An upright steel tube of 36 mm diameter holds a sprung current brush in front of a machine's head. Design the piece that joins the tube to the head's front plate. The tube's axis stands 24 mm in front of the plate, and its full diameter starts 38 mm below the plate's top edge and runs upward past it. The plate is 8 mm thick; behind its top 20 mm lies a deck edge, so nothing can be screwed through there. A sign begins 55 mm below the top edge. The spring presses down with about 80 N, and the welding cable may drag with another 100 N. Brush and tube must come off together for service, with one spanner, from the front. 60 a year, exposed to spatter.

The tube's radius takes 18 of the 24 mm, so 6 mm remain: a flat tab of 6 mm S235, laser-cut, with the tube welded upright to its face. No bend is needed.

The tab is 72 x 42 mm. With its upper edge level with the plate's, it overlaps the tube's full diameter by 38 mm for the welds and ends 13 mm above the sign. One M8 bolt holds it, through a 9 mm hole. The hole sits 7 mm below the tab's middle, 28 mm under the plate's top edge, so the bolt passes below the deck. It is also 43 mm to the side of the tube's axis, which leaves room for a socket.

Spring and cable together turn the tab with 180 N x 43 mm = 7.7 Nm, which the clamped joint has to hold by friction. That is the price of a single bolt.

The part in build123d (millimetres):

```python
"""Brush tab, drawn lying flat about its middle. y points up the head's front plate, whose top edge is at y = 21; the tube's axis is at x = 29, and the tube is welded to the face at z = 0."""

from build123d import *

TAB_L = 72
TAB_H = 42
TAB_T = 6
TAB_BOLT = (-14, -7)
HIGH = (Align.CENTER, Align.CENTER, Align.MAX)


def drilled(points, d, top, depth=None):
    """Holes down from z = top in the part that is being built."""
    with BuildPart() as drills:
        with Locations(*[(x, y, top) for x, y in points]):
            Cylinder(d / 2, depth or top, align=HIGH)
    return drills.part


def flat_bar(length, width, t, corner=0):
    with BuildPart() as bar:
        with BuildSketch():
            RectangleRounded(length, width, corner) if corner else Rectangle(length, width)
        extrude(amount=t)
    return bar.part


with BuildPart() as tab:
    add(flat_bar(TAB_L, TAB_H, TAB_T, 3))
    add(drilled([TAB_BOLT], 9, TAB_T), mode=Mode.SUBTRACT)

result = tab.part
```
